The handle of a sliding lock on kitchen tongs, which is also what the tongs hang by. Positions in mm along the lock plate from the tongs' pivot.

- It sits on the tail of a steel plate 1.2 thick and 12.4 wide. The plate has a 6.0 hole at 25 and ends in a round eye about 16 across, centred at 36.3, with a 10.1 hole.
- A bought eyelet, 10 outside and 9.2 inside, goes through the eye. Its set rims are 10.8 across and leave 3.2 between them.
- The arms' tails reach 13.4 when open.
- Wet fingers pull it with up to 50 N and push it back.
- A rail hook up to 8 thick must reach the eyelet from either side.
- Dishwasher, 100 °C; 300,000 a year.

Wet fingers want a soft, thick body, so the tab is a thermoplastic elastomer moulded over the plate. The mould parts in the plate's mid-plane, and the sides taper by 2° from there.

The tab runs from 18.3 to 46.5 mm, well clear of the arms' tails. It widens from 15 mm in front to about 25 mm at the eye, so fingers pull against a flare. It is 11 mm thick, crowned, with 1.7 mm edge radii.

Both faces are dished round the eye, about 18 mm across by 15 mm along. The dish brings the elastomer down to the 3.2 mm that the eyelet clamps, and gives a hook a way in.

The elastomer joins through the plate's 6 mm hole. If that plug took the whole pull, it would shear at 50/(2 x 28.3) = 0.9 MPa. The eyelet ties the layers together a second time.

CAD program (FreeCAD, mm):

```python
"""Pull tab."""

import math

import FreeCAD as App
import Part
from FreeCAD import Vector

PLAY = 0.1
PLATE_W = 12.4
PLATE_T = 1.2
EYE_X, HANG_D, RING_D = 36.3, 9.2, 10.8
EYELET_D, EYELET_L, EYE_R, TAB_KEY_X, TAB_KEY_D = 10, 4, 7.8, 25, 6
TAB_FRONT, TAB_FRONT_W, TAB_W, TAB_END, TAB_CORNER_R = 18.3, 15, 25, 46.5, 5
TAB_T, TAB_CROWN_R, TAB_EDGE_R = 11, 28, 1.7
DISH_L, DISH_W, DISH_EDGE_R = 14.5, 21, 0.6

UP = Vector(0, 0, 1)


def upright_edges(plate, x):
    """Upright edges at x of a plate that is centred on z = 0."""
    return [
        edge for edge in plate.Edges
        if abs(edge.CenterOfMass.z) < 1e-6 and abs(edge.CenterOfMass.x - x) < 1e-6
    ]


def make_lock_plate():
    """Eye and neck of the lock plate, with the hole for the tab's key."""
    side = PLATE_W / 2
    half = [(TAB_FRONT - 1, side), (TAB_KEY_X + 2, side), (EYE_X + EYE_R, 1.25 * EYE_R)]
    corners = [(x, -y) for x, y in half] + half[::-1]
    outline = Part.makePolygon([Vector(x, y, -PLATE_T / 2) for x, y in corners + corners[:1]])
    plate = Part.Face(outline).extrude(Vector(0, 0, PLATE_T))
    plate = plate.makeFillet(5, upright_edges(plate, TAB_KEY_X + 2))
    plate = plate.makeFillet(EYE_R, upright_edges(plate, EYE_X + EYE_R))
    return plate.cut(Part.makeCylinder(TAB_KEY_D / 2, PLATE_T, Vector(TAB_KEY_X, 0, -PLATE_T / 2)))


def polar(centre, radius, angle):
    angle = math.radians(angle)
    return centre + Vector(radius * math.cos(angle), radius * math.sin(angle), 0)


def drafted_solid(arcs, height, taper):
    """Solid that narrows upwards from an outline of arcs and the lines between them.

    Each arc is (centre, radius, start angle, end angle), all counterclockwise.
    """
    inset = height * math.tan(math.radians(taper))
    rise = Vector(0, 0, height)
    bottom, top, sides = [], [], []
    for arc, following in zip(arcs, arcs[1:] + arcs[:1]):
        centre, radius, start, end = arc
        bottom.append(Part.makeCircle(radius, centre, UP, start, end))
        top.append(Part.makeCircle(radius - inset, centre + rise, UP, start, end))
        slant = Part.makeLine(
            polar(centre, radius, start), polar(centre + rise, radius - inset, start)
        )
        sides.append(slant.revolve(centre, UP, end - start))

        next_centre, next_radius, next_start, _ = following
        a = polar(centre, radius, end)
        b = polar(next_centre, next_radius, next_start)
        if a.distanceToPoint(b) > 1e-6:
            c = polar(next_centre + rise, next_radius - inset, next_start)
            d = polar(centre + rise, radius - inset, end)
            bottom.append(Part.makeLine(a, b))
            top.append(Part.makeLine(d, c))
            sides.append(Part.Face(Part.makePolygon([a, b, c, d, a])))
    caps = [Part.Face(Part.Wire(bottom)), Part.Face(Part.Wire(top))]
    return Part.Solid(Part.Shell(caps + sides))


def tab_plan():
    """Arcs of the tab's outline: round end, its corners and the front corners."""
    bow = TAB_END - EYE_X
    end_r = (bow ** 2 + (TAB_W / 2) ** 2) / (2 * bow)
    end_x = TAB_END - end_r
    slope = math.atan2((TAB_W - TAB_FRONT_W) / 2, EYE_X - TAB_FRONT)
    sin, cos = math.sin(slope), math.cos(slope)

    # corner centre, seen from the centre of the round end: across and along the side
    across = TAB_W / 2 * cos - (EYE_X - end_x) * sin - TAB_CORNER_R
    along = math.sqrt((end_r - TAB_CORNER_R) ** 2 - across ** 2)
    corner_x = end_x + along * cos - across * sin
    corner_y = along * sin + across * cos

    front_r = TAB_EDGE_R + 0.3
    front_x = TAB_FRONT + front_r
    front_y = TAB_FRONT_W / 2 + front_r * math.tan(slope) - front_r / cos

    end_angle = math.degrees(math.atan2(corner_y, corner_x - end_x))
    side_angle = 90 + math.degrees(slope)
    return [
        (Vector(end_x, 0, 0), end_r, -end_angle, end_angle),
        (Vector(corner_x, corner_y, 0), TAB_CORNER_R, end_angle, side_angle),
        (Vector(front_x, front_y, 0), front_r, side_angle, 180),
        (Vector(front_x, -front_y, 0), front_r, 180, 360 - side_angle),
        (Vector(corner_x, -corner_y, 0), TAB_CORNER_R, 360 - side_angle, 360 - end_angle),
    ]


def tab_body():
    crown = Part.makeCylinder(TAB_CROWN_R, TAB_END + 1)
    crown.Placement = App.Placement(
        Vector(0, 0, TAB_T / 2 - TAB_CROWN_R), App.Rotation(Vector(0, 1, 0), 90)
    )

    dish_bottom, dish_top = (EYELET_L - EYELET_D + HANG_D) / 2, TAB_T / 2 + 0.1
    ring = Part.makeCircle(RING_D / 2, Vector(EYE_X, 0, dish_bottom))
    rim = Part.Ellipse(
        Vector(EYE_X, DISH_W / 2, dish_top),
        Vector(EYE_X - DISH_L / 2, 0, dish_top),
        Vector(EYE_X, 0, dish_top),
    ).toShape()
    dish = Part.makeLoft([Part.Wire(ring), Part.Wire(rim)], True)

    tab = drafted_solid(tab_plan(), TAB_T / 2 + 1, 2).common(crown)
    top = max(tab.Faces, key=lambda face: face.CenterOfMass.z)
    tab = tab.makeFillet(TAB_EDGE_R, top.Edges).cut(dish)

    cylinders = [face for face in tab.Faces if isinstance(face.Surface, Part.Cylinder)]
    top = max(cylinders, key=lambda face: face.Area)
    inner = [wire for wire in top.Wires if not wire.isSame(top.OuterWire)]
    tab = tab.makeFillet(DISH_EDGE_R, inner[0].Edges)

    eyelet = Part.makeCylinder((EYELET_D + PLAY) / 2, TAB_T / 2, Vector(EYE_X, 0, 0))
    tab = tab.cut(eyelet)
    return tab.fuse(tab.mirror(Vector(0, 0, 0), UP))


result = tab_body().cut(make_lock_plate())
Part.show(result)
```
